The top of our wooden step stool is glued from two boards, and this is the rear one. The front one will be made to whatever thickness you choose.

Measure from the seam, the middle of the length and the underside. The end frames' outer faces are 230 mm either way. Their rear legs carry the board from 82.7 to 151.7 mm behind the seam, and their front legs support its first 7 mm. A bar 53 mm high and 19 mm thick is glued beneath the rear edge, over the 422 mm between the frames.

A 6 mm pin stands 12 mm up from each rear leg, 117.2 mm behind the seam and 220.5 mm from the middle. The pins' spacing may stray by 0.5 mm.

A user of 1,200 N stands anywhere, often barefoot, and the top may sag 1.5 mm. Make 200 a year.

On its own, a 19 mm pine board of this width would sag 1,200 × 422³ / (48 × 9,000 × 86,700) = 2.4 mm. Glued to the bar below, it works as a much deeper section, so 19 mm should do; the sag is to be tested.

The board is 151.7 mm wide and 460 mm long, flush with the legs and frames. Its grain runs lengthwise, along the span. It is sawn, jointed and glued to the front board, and then both are routed as one panel, so the tread runs through without a step.

The pin holes are blind, 13 mm deep, and leave 6 mm under the tread. One is round and fixes the board's position. The other is a slot, 6 mm wide and 8 mm long, which gives 1 mm each way for the pins' spacing. The tread's outer edges and the two free corners are rounded to 1.5 mm. The seam and the underside stay square for gluing.

The model, in FreeCAD:

```python
"""Wide top board."""

from math import radians, tan
import FreeCAD as App
import Part
from FreeCAD import Vector

BOARD = 19
LENGTH = 460
HEIGHT = 275
BASE_DEPTH = 304
SPLAY = 10                  # of the legs, from upright
EASE = 1.5                  # on the tread's outer edges and the two free corners; other edges are sanded, drawn sharp
LEG_W = 69
NARROW_W = 62               # front board of the top
DOWEL_D = 6
DOWEL_IN_TOP = 12
DOWEL_FLOAT = 1             # each way along the top, in the slots over the far frame
GLUE_ROOM = 1               # beyond the end of a dowel
SLOPE = tan(radians(SPLAY))
LEG_H = HEIGHT - BOARD
TOP_DEPTH = BASE_DEPTH - 2 * LEG_H * SLOPE
WIDE_W = TOP_DEPTH - NARROW_W
SEAM_X = NARROW_W - TOP_DEPTH / 2
TOP_HOLE = DOWEL_IN_TOP + GLUE_ROOM
FRAME_Y = (LENGTH - BOARD) / 2
HEAD_DOWELS = [side * (TOP_DEPTH - LEG_W) / 2 for side in (-1, 1)]
edge = WIDE_W
dowel_x = HEAD_DOWELS[1]

board = Part.makeBox(edge, LENGTH, BOARD, Vector(0, -LENGTH / 2, 0))
eased = [e for e in board.Edges if e.CenterOfMass.x > EASE and e.CenterOfMass.z > EASE]
board = board.makeFillet(EASE, eased)

# A hole for the near leg's dowel and a slot for the far one's
x = dowel_x - SEAM_X
r = DOWEL_D / 2
hole = Part.makeCylinder(r, TOP_HOLE, Vector(x, -FRAME_Y, 0))

y0 = FRAME_Y - DOWEL_FLOAT
y1 = FRAME_Y + DOWEL_FLOAT
outline = Part.Wire([
    Part.LineSegment(Vector(x + r, y0, 0), Vector(x + r, y1, 0)).toShape(),
    Part.Arc(Vector(x + r, y1, 0), Vector(x, y1 + r, 0), Vector(x - r, y1, 0)).toShape(),
    Part.LineSegment(Vector(x - r, y1, 0), Vector(x - r, y0, 0)).toShape(),
    Part.Arc(Vector(x - r, y0, 0), Vector(x, y0 - r, 0), Vector(x + r, y0, 0)).toShape(),
])
slot = Part.Face(outline).extrude(Vector(0, 0, TOP_HOLE))

result = board.cut(hole).cut(slot)
Part.show(result)
```
